Datum: z from the top of a pump's deck, up positive.

- Job: carry a barrel clamp up and down, guide its turning, and take the spring that pulls it down.
- Guide: an 8.03 mm bore from z = 6 to z = 20. The part is put in from below.
- Clamp: its underside rests at z = 20 when down. It has a blind 6.95 mm bore, 21 mm deep, that must grip the part for good.
- Travel: 45 mm up, where the part itself must stop the lift.
- Spring: 9.7 mm inside, 11.5 mm outside, 22 mm long when solid. It pushes down from the guide's lower end with 10 to 20 N.
- Floor of the case: z = -71.8. The deck's hole is 13.5 mm across.
- Load on the clamp: 20 N, 27.5 mm off the axis.
- Drips of water and ethanol; 3,000 a year.

Everything here is round and on one axis, so it is turned from 303 bar and blackened.

From the bottom up: a head 12 mm across and 2 mm thick carries the spring. A collar 9.2 mm across and 29 mm long fits inside the coils. It meets the guide after 45 mm and ends the lift, while the spring still has 7 mm before it is solid. Above it the shank is 7.96 mm, with 0.07 mm of play in the guide. The last 21 mm is 7 mm across and knurled for the clamp's bore, so it passes the guide without scoring it.

The total is 111 mm. With the clamp down the head hangs at z = -70, which is 1.8 mm above the floor, so there is no room for more lift.

The off-centre 20 N bends the thin end by 550 N mm, only 16 N/mm². The size comes from guiding, not from strength.

CAD program (CadQuery, mm):

```python
"""Stem. Its origin lies on the underside of the head, z up; with the clamp down, that is 70 mm below the top of the deck."""

import cadquery as cq

SLOT_Z = 20
GUIDE_Z = 6
CLAMP_LIFT = 45
STEM_D = 8
STEM_END_D = 7
STEM_IN = 21
STEM_COLLAR_L = 29
STEM_HEAD_T = 2
STEM_L = STEM_HEAD_T + STEM_COLLAR_L + CLAMP_LIFT + SLOT_Z - GUIDE_Z + STEM_IN
STEM = [(0, 0), (5.7, 0), (6, 0.3), (6, STEM_HEAD_T), (4.6, STEM_HEAD_T), (4.6, STEM_HEAD_T + STEM_COLLAR_L), (STEM_D / 2 - 0.02, STEM_HEAD_T + STEM_COLLAR_L),
        (STEM_D / 2 - 0.02, STEM_L - STEM_IN), (STEM_END_D / 2, STEM_L - STEM_IN), (STEM_END_D / 2, STEM_L - 1), (STEM_END_D / 2 - 0.5, STEM_L), (0, STEM_L)]

result = cq.Workplane("XZ").polyline(STEM).close().revolve(360, (0, 0), (0, 1))
```
